Pillars hold the decks of a restaurant robot's base apart, four under each of the two upper decks.

- The faces of neighbouring decks lie 140 mm apart and must stay parallel.
- Each deck is 6 mm aluminium with a 9 mm hole on the pillar's axis. Upper and lower pillars don't line up, so each end is fixed by itself.
- Load: up to 500 N of push and 100 N of pull along the axis.
- A moving suspension arm passes 21 mm from the axis of the nearest pillar.
- Indoors, over floors that are mopped.
- 960 a year.

500 N is nothing for a steel rod: on 16 mm it makes 3.3 MPa, even round the threads. The ends decide the diameter. A 9 mm hole suits an M8 screw. Bar of 16 mm leaves 4 mm of wall round that thread, and a ring of contact 3 mm wide outside the hole. It also stays 13 mm clear of the suspension arm.

I saw bright bar of 11SMnPb30, which cuts and taps fast at 960 a year, then face, chamfer and tap each end in a collet. Facing sets the 140 mm length that keeps the decks parallel, and the bar's outside needs no cut.

The threads are blind and 18 mm deep. An M8 x 20 screw through the 6 mm deck reaches 14 mm in and can't bottom. Edges have 0.5 mm chamfers. Zinc plating is enough against damp from mopping.

The part in CadQuery (millimetres):

```python
"""Pillar."""

import cadquery as cq

PITCH = {3: 0.5, 4: 0.7, 5: 0.8, 6: 1, 8: 1.25}
PILLAR_D, PILLAR_L, PILLAR_TAP = 16, 140, 18


def half_section(*points):
    """The section of a round piece, from (radius, z) corners."""
    return cq.Workplane("XZ").polyline(points).close()


def core_depth(d, depth):
    """How deep the full diameter of the tapping drill goes under a blind thread."""
    return depth + 3 * PITCH[d]


def tapped(d, depth):
    """A blind thread that enters at z = 0, with its tapping hole and the drill's point."""
    core, end = (d - PITCH[d]) / 2, core_depth(d, depth)
    return half_section(
        (0, 0), (d / 2, 0), (d / 2, -depth), (core, -depth), (core, -end), (0, -end - 0.6 * core)
    ).revolve(360, (0, 0, 0), (0, 1, 0))


thread = tapped(8, PILLAR_TAP)

pillar = (
    cq.Workplane("XY")
    .circle(PILLAR_D / 2)
    .extrude(PILLAR_L)
    .edges("%CIRCLE")
    .chamfer(0.5)
    .cut(thread.rotate((0, 0, 0), (1, 0, 0), 180))
    .cut(thread.translate((0, 0, PILLAR_L)))
)

result = pillar
```
